The frame of a hanging grab is a portal: a top plate, two end plates, and below each end plate a thick plate that holds the shell pivots. This note is for the end plate.

Heights count from the pivots, widths from the middle.

- The top plate is 210 mm wide, with its upper face at 288, and ends against your inner face.
- The pivot plate's upper edge is at 66 and reaches 168 to each side.
- Two inclined webs meet your inner face. Their upper faces start 34 from the middle at height 276 and run down and outward at 58° for 212 mm.

All of these must be joined to it for good. Each end plate carries 16.5 kN, which acts 27 mm inside its inner face and so bends it. Rain and mud collect on the pivot plate. We build 800 a year.

Flat plate suits this: S355, 10 mm thick, laser cut and welded on all its joints.

The webs draw the outline. The plate is 210 mm wide at the top, like the top plate. From height 171 it flares to 336 mm at the foot, so the whole length of each web lands on it and the foot covers the pivot plate's edge. The knees have a 20 mm radius.

The load sits 32 mm from the plate's mid-plane. Left to itself, without the webs' help, the plate bends at 16.5 kN × 32 mm / 3,030 mm³ = 174 MPa, taken through its two upper holes; the direct pull adds 9 MPa. S355 holds that.

A half-round opening at the middle of the foot drains the ledge. Four 14 mm holes near the top stay free. The open edges are broken by 0.5 mm for the paint. So are the drain's two, where the water runs: paint lies thin on a sharp edge, and rust would start there.

The model, in FreeCAD:

```python
"""Carrier leg."""

import FreeCAD as App
import Part
from FreeCAD import Vector

BREAK = 0.5  # open cut edges are broken before painting
CARRIER_H = 288
CARRIER_W = 210
LEG_T = 10
LEG_KNEE, LEG_KNEE_R, LEG_FOOT = 171, 20, (168, 66)
LEG_HOLES, LEG_HOLE_D, DRAIN_R = [(85, 263), (85, 230)], 14, 15


def leg_blank():
    half = [LEG_FOOT, (CARRIER_W / 2, LEG_KNEE), (CARRIER_W / 2, CARRIER_H)]
    points = [Vector(x, y, 0) for x, y in half + [(-x, y) for x, y in half[::-1]]]
    outline = Part.Face(Part.makePolygon(points + points[:1]))
    leg = outline.extrude(Vector(0, 0, LEG_T))
    knees = [e for e in leg.Edges if abs(e.CenterOfMass.y - LEG_KNEE) < 0.01]
    leg = leg.makeFillet(LEG_KNEE_R, knees)
    holes = [
        Part.makeCylinder(LEG_HOLE_D / 2, LEG_T, Vector(side * x, y, 0))
        for x, y in LEG_HOLES
        for side in (-1, 1)
    ]
    drain = Part.makeCylinder(DRAIN_R, LEG_T, Vector(0, LEG_FOOT[1] - 3, 0))
    return leg.cut(holes + [drain])


leg = leg_blank()
open_edges = [
    e
    for e in leg.Edges
    if abs(e.CenterOfMass.z - LEG_T / 2) > LEG_T / 4 and e.CenterOfMass.y > LEG_FOOT[1] + 1
]
leg = leg.makeChamfer(BREAK, open_edges)  # all but the foot, which is welded

result = leg
Part.show(result)
```
